- A crank drives the left knee of a walking robot through a link. This part holds the far end of the crank's pin, so that the link pulls between two supports.
- Datum: the crank's axis and its free face, z = 0; z points away from the drive.
- Pin: 12 mm, 34 mm from the axis. It ends at z = 16, with a 1.2 mm chamfer. The link on it is 10 thick, with an eye of 22 across, and needs 0.5 mm of play each side.
- Two of the drive's M6 output threads can be reached through the crank, at 33 mm radius, 30 and 90 degrees from the pin.
- The thigh offers a fixed journal of 30 mm on the axis, from z = 11.3 to 17.5. At 17.5 stands its wall.
- Peak pull of the link: 15.9 kN, half of it here.
- 50 a year.

Half the link's pull, 8 kN, comes into a 12 mm hole. The plate is 5.5 mm of 7075-T6. Between the hole's 0.4 mm lead-in and the pin's chamfer 3.4 mm of it bear, at 8,000 / (12 × 3.4) = 196 MPa; the alloy yields at about 500. The plate lies from z = 11 to 16.5, which leaves 1 mm to the thigh's wall.

A web round both screws, 10.6 thick and 11 high, stands on the crank and sets the width of the link's slot. It is milled in one piece with the plate, so there are no loose spacers to line up. Long M6 screws pass through it and the crank into the drive, with their heads sunk. Its nearer end clears the link's eye by 1.1 mm, which is why it is no thicker.

In the middle a 34 mm bore takes a dry bush, 5 wide, that runs on the thigh's journal; 8 kN gives it about 53 MPa. The outline simply wraps the pin's eye, both screw heads and 6 mm of wall round the bush.

The model, in CadQuery:

```python
"""Left knee cheek. It runs on the inner thigh half, so that the link pulls between two bearings.

Here z = 0 is the drive's mounting face, so the crank's free face lies at z = 14.5. The pin lies on x.
"""

import math
import cadquery as cq

LEAD_IN = 0.4
CLEARANCE = {2: 2.4, 2.5: 2.9, 3: 3.4, 4: 4.5, 5: 5.5, 6: 6.6, 8: 9}
SUNK_HEAD = 2.24  # ISO 10642, times the thread
OUT = 8
OUTPUT_SCREWS = 6
OUTPUT_PCD = 66  # the screw circle of the knee drive's output
KNEE_FACE = 20
KNEE_LEVER = 34
KNEE_EYE = 11
LINK_BUSH = (12, 14, 10)
CRANK_BUSH = (30, 34, 5)
LINK_SLOT = 5.5
KNEE_CHEEK = 5.5


def polar(radius, angle):
    return radius * math.cos(math.radians(angle)), radius * math.sin(math.radians(angle))


def outline(plane, circles):
    """The closed band that runs anticlockwise round circles (x, y, radius)."""
    runs = []
    for (px, py, r), (qx, qy, s) in zip(circles, circles[1:] + circles[:1]):
        length = math.hypot(qx - px, qy - py)
        angle = math.degrees(math.atan2(qy - py, qx - px) - math.acos((r - s) / length))
        (ux, uy), (vx, vy) = polar(r, angle), polar(s, angle)
        runs.append(((px + ux, py + uy), (qx + vx, qy + vy), angle))
    band = plane.moveTo(*runs[-1][1])
    for k, (x, y, r) in enumerate(circles):
        come, (end, onward, go) = runs[k - 1][2], runs[k]
        mx, my = polar(r, come + (go - come) % 360 / 2)
        band = band.threePointArc((x + mx, y + my), end).lineTo(*onward)
    return band.close()


KNEE_CRANK = KNEE_FACE - OUT - LINK_SLOT
CHEEK_FACE = OUT + KNEE_CRANK + 2 * LINK_SLOT

seats = [polar(OUTPUT_PCD / 2, 30 + 360 * k / OUTPUT_SCREWS) for k in range(2)]
(x0, y0), (x1, y1) = seats

cheek = outline(
    cq.Workplane("XY", origin=(0, 0, CHEEK_FACE)),
    [(KNEE_LEVER, 0, KNEE_EYE), (x0, y0, 9), (x1, y1, 9), (0, 0, CRANK_BUSH[1] / 2 + 6)],
).extrude(KNEE_CHEEK)

foot = (
    cq.Workplane("XY", origin=(0, 0, OUT + KNEE_CRANK))
    .center((x0 + x1) / 2, (y0 + y1) / 2)
    .slot2D(math.hypot(x1 - x0, y1 - y0) + 2 * 5.3, 2 * 5.3, math.degrees(math.atan2(y1 - y0, x1 - x0)))
    .extrude(CHEEK_FACE - OUT - KNEE_CRANK)
)

top = cq.Workplane("XY", origin=(0, 0, CHEEK_FACE + KNEE_CHEEK))
underside = cq.Workplane(cq.Plane((KNEE_LEVER, 0, CHEEK_FACE), (1, 0, 0), (0, 0, -1)))

result = (
    cheek.union(foot)
    .copyWorkplane(top)
    .pushPoints(seats)
    .cskHole(CLEARANCE[6], SUNK_HEAD * 6, 90)
    # The bushes' seats with their lead-ins
    .copyWorkplane(underside)
    .pushPoints([(0, 0)])
    .cskHole(LINK_BUSH[0], LINK_BUSH[0] + 2 * LEAD_IN, 90)
    .copyWorkplane(top)
    .pushPoints([(0, 0)])
    .cskHole(CRANK_BUSH[1], CRANK_BUSH[1] + 2 * LEAD_IN, 90)
)
```
